Two casters hang on a box-shaped rocker that swings on a 70 mm pin, by about a degree each way. The pin lies along the direction of travel. We need the hub that carries the rocker on the pin.

- The pin's two support plates have faces 320 mm apart. A 3 mm thrust washer lies against each, and about 1 mm of end play is wanted in all.
- Two flanged bronze bushes press in from the ends: 80 mm outside, 75 mm long, with a flange 5 mm thick and 100 mm across.
- The rocker's two side plates are 15 mm thick, 110 mm apart inside and centred. They are cut to suit the hub. Its top and bottom plates are 140 mm apart.
- Load: 138 kN upward, acting up to 280 mm off the middle along the pin.
- Grease lubrication, through bores in the pin that open into each bush, 125 mm either side of the middle. One per cart, 40 a year.

The offset load decides the length. It tries to tip the hub along the pin with 138 kN x 0.28 m = 39 kN m, so the bushes should be as far apart as the supports allow. Taking flanges, washers and 1 mm of play off 320 leaves 303. The bush centres are then 233 apart, and the worse one carries 166 + 69 = 235 kN.

That bush sits about 46 outside a side plate. At 110 outside and 80 inside, the hub has 94,000 mm³, so it sees 116 MPa. S355 carries this with margin and welds well. The 110 diameter also leaves 15 above and below in the rocker.

It is turned from hollow bar. Each bush seat is 80 deep, so that the flange lands on the end face before the sleeve bottoms. Between the seats a 76 bore clears the pin and holds grease. The seats are bored after welding, which would pull them out of line.

The model, in CadQuery:

```python
"""Rocker boss."""

import cadquery as cq

BEARER_GAP = 320
BUSH_OD = 80
BUSH_L = 80
BUSH_FLANGE_T = 5
BOSS_D = 110
BOSS_BORE = 76
THRUST_WASHER_T = 3
END_PLAY = 1
BOSS_L = BEARER_GAP - 2 * (BUSH_FLANGE_T + THRUST_WASHER_T) - END_PLAY

boss = (
    cq.Workplane("XY")
    .circle(BOSS_D / 2)
    .circle(BOSS_BORE / 2)
    .extrude(BOSS_L)
    .faces("<Z")
    .workplane()
    .circle(BUSH_OD / 2)
    .cutBlind(-BUSH_L)
    .faces(">Z")
    .workplane()
    .circle(BUSH_OD / 2)
    .cutBlind(-BUSH_L)
    .faces("<Z or >Z")
    .edges()
    .chamfer(1)
)

result = boss
```
